Battery packs of 17.1 kg hang beside a cargo drone's beam and stand on a bar below. This part holds a pack against the beam and gives its latch something to lock into.

Requirements, in mm from the point midway between the screws, on the face that lies on the beam:
- Four M4 screws on a vertical line, at 36 and 16 above and below the middle.
- The pack's slotted side plate slides down from above. It takes a neck 12 wide and grips behind a head 20 wide that starts 10 off the beam.
- The pack's sprung 6 mm bolt crosses the neck at the middle, 5 off the beam.
- One catch may have to hold a whole pack at full thrust, which pulls hardest when the drone flies without cargo: 700 N in any direction.
- Rain, dust and daily pack changes.
- 600 a year.

The pack's plate fixes a T-shaped section: a neck 12 wide and 10 high under a head 20 wide. I make the head 5 thick. Its lips overhang by 4, so even 700 N on 20 mm of one lip gives about 34 MPa.

The T-section runs from 46 above the middle to the foot, 41.5 below it, and so covers all four screws. Their heads must not foul the sliding plate, so they sink into 8 mm counterbores and seat 4 off the beam. That leaves 2 mm of neck on each side. The cross hole is 6.2 for the 6 mm bolt, and lies well clear of the counterbores.

A foot 42 wide closes the lower end, with 4.2 radii that a milling cutter leaves.

6061 is ample at these stresses. The catch is milled from the back, turned over for facing and counterbores, then cross-drilled in a jig. Anodising protects it from weather and rubbing.

The part in build123d (millimetres):

```python
"""Battery catch. A pack's slotted side plate slides down its head until the pack stands on the gear bar, and the pack's bolt snaps into the cross hole; x points up."""

from collections import namedtuple
from build123d import *

UP = (Align.CENTER, Align.CENTER, Align.MIN)
NY = (0, -1, 0)
NZ = (0, 0, -1)
PITCH = {3: 0.5, 4: 0.7, 5: 0.8, 6: 1, 8: 1.25}
CLEAR = {3: 3.4, 4: 4.5, 5: 5.5, 6: 6.6, 8: 9}
CORE = {3: 2.5, 4: 3.3, 5: 4.2, 6: 5, 8: 6.8}
Bore = namedtuple("Bore", "at along d depth kind", defaults=("plain",))  # kind: plain, coned (plain and blind), pointed (reamed and blind), reamed, tapped or blind (tapped)
RAIL_W = 12
RAIL_L = 92
CATCH_Z, CATCH_W, CATCH_H, CATCH_NECK, CATCH_FOOT = (-36, -16, 16, 36), 20, 15, 10, (42, 9)  # T-rails that hold the packs against the beam
CATCH_BOLT_D = 6.2  # cross hole for the sprung 6 mm bolt of a pack's latch


def drill(bores):
    """Cuts the bores from the part that is being built; a blind thread runs on as its core hole."""
    tools = []
    for b in bores:
        plane = Plane(b.at, z_dir=b.along)
        tools.append(Solid.make_cylinder(b.d / 2, b.depth + 1, plane.offset(-1)))
        if b.kind == "blind":
            r, end = CORE[b.d] / 2, b.depth + 2 * PITCH[b.d]
            tools += [Solid.make_cylinder(r, end, plane), Solid.make_cone(r, 0, 0.6 * r, plane.offset(end))]
        if b.kind in ("coned", "pointed"):
            tools.append(Solid.make_cone(b.d / 2, 0, 0.3 * b.d, plane.offset(b.depth)))
    add(tools, mode=Mode.SUBTRACT)


RAIL_SEAT = 4
CATCH_HOLES = [Bore((z, 0, RAIL_SEAT), NZ, CLEAR[4], RAIL_SEAT) for z in CATCH_Z]
CATCH_BOLT_HOLES = [Bore((0, RAIL_W / 2, CATCH_NECK / 2), NY, CATCH_BOLT_D, RAIL_W)]

span, high = CATCH_FOOT
with BuildPart() as catch:
    for z, width in ((0, RAIL_W), (CATCH_NECK, CATCH_W)):
        with BuildSketch(Plane.XY.offset(z)) as layer:
            RectangleRounded(RAIL_L, width, 4)
            with Locations((-RAIL_L / 2, 0)):
                RectangleRounded(high, span, 2)
            fillet([v for v in layer.vertices() if abs(v.X + (RAIL_L - high) / 2) < 0.01 and abs(v.Y) < width], 4.2)
        extrude(amount=CATCH_H - z)
    with Locations(*[b.at for b in CATCH_HOLES]):
        Cylinder(4, CATCH_H, align=UP, mode=Mode.SUBTRACT)
    drill(CATCH_HOLES + CATCH_BOLT_HOLES)

result = catch.part
```
